A rotary 11 kV load switch draws its arc with a thin trailing blade. This part surrounds that blade's path and must put the arc out. Heights are measured from the switch's axis along the tongue's middle line; sideways distances are from the side face of the fixed contact's 6 mm tongue.

- Arcing blade: 2 mm thick, its middle 17 mm from the face, tip at radius 160. With the switch closed it stands 20° to one side of the tongue; opening, it swings through 90°, past the tongue, to the other side.
- Main blades pass close to the face, out to 5 mm from it, also to radius 160.
- Rotor parts fill everything inside radius 100.
- A sprung arcing contact, 40 mm wide, stands between face and blade at the tongue.
- Two M6 screws come through the tongue at heights 178 and 198, 35 mm from its middle line on the side toward which the blade swings.
- Current 52.5 A, up to 760 A after one fuse has blown.
- 900 a year.

An arc squeezed between walls that give off gas is cooled and blown out, so I want a narrow slot in an arc-resistant laminate. GPO-3 does this, and 900 a year suits sawing and milling from 25 mm plate.

The slot is 3 mm wide, cut with a slitting saw: half a millimetre on each side of the blade. It reaches radius 163 and holds the arc for over 100 mm of tip travel. A flared mouth catches the blade when it returns. Towards the tongue, a 9 mm deep relief to radius 165 lets the main blades pass. Slot and relief leave 6.5 mm of wall on either side of the arc.

An opening 44 mm wide at the tongue takes the 40 mm contact and lets the gas out. Everything inside radius 116 is cut away for the rotor. Two M6 threads take the screws.

CAD program (CadQuery, mm):

```python
"""Arc chute."""

import cadquery as cq

CONTACT_T = 6
BLADE_R = 160
BLADE_W = 40
ARC_X = -20
CHUTE = 25
CHUTE_Y = (-70, 160)
CHUTE_Z = (100, 210)
CHUTE_CORNER = 100
CHUTE_EYE = 116
CHUTE_SLOT, CHUTE_FLARE, CHUTE_RELIEF, CHUTE_VENT = (3, BLADE_R + 3), 3.5, (9, BLADE_R + 5), BLADE_W + 4  # slot and relief: width, radius
CHUTE_SCREWS = [(35, 178), (35, 198)]


def at_x(x):
    """A workplane across the switch's axis."""
    return cq.Workplane("YZ", origin=(x, 0, 0))


def make_arc_chute():
    """Stands beside a tongue, about the switch's axis. x = 0 is the middle of the tongue's thickness; its side face lies on x = -3, and the chute runs from there toward -x. The arcing blade draws the arc 100 mm through the 3 mm slot, whose walls gas and blow it out through the vent."""
    (near, far), (mouth, top), face = CHUTE_Y, CHUTE_Z, -CONTACT_T / 2
    slot_near, slot_far = ARC_X + CHUTE_SLOT[0] / 2, ARC_X - CHUTE_SLOT[0] / 2

    body = (
        at_x(face)
        .polyline([(near, mouth), (far, mouth), (far, top - CHUTE_CORNER), (far - CHUTE_CORNER, top), (near, top)])
        .close()
        .extrude(-CHUTE)
    )
    eye = at_x(face).circle(CHUTE_EYE).extrude(-CHUTE)
    relief = at_x(face).circle(CHUTE_RELIEF[1]).extrude(-CHUTE_RELIEF[0])  # the main blades pass outside
    slot = at_x(slot_near).circle(CHUTE_SLOT[1]).extrude(-CHUTE_SLOT[0])
    vent = at_x(face).rect(CHUTE_VENT, 2 * top).extrude(slot_far - face)  # the arcing contact lies in the vent
    flare = (
        cq.Workplane("XZ")
        .polyline([(ARC_X - CHUTE_FLARE, mouth), (ARC_X + CHUTE_FLARE, mouth), (ARC_X, mouth + CHUTE_FLARE)])
        .close()
        .extrude(-far)
    )
    screws = at_x(face).pushPoints(CHUTE_SCREWS).circle(6 / 2).extrude(-CHUTE)

    return body.cut(eye).cut(relief).cut(slot).cut(vent).cut(flare).cut(screws)


result = make_arc_chute()
```
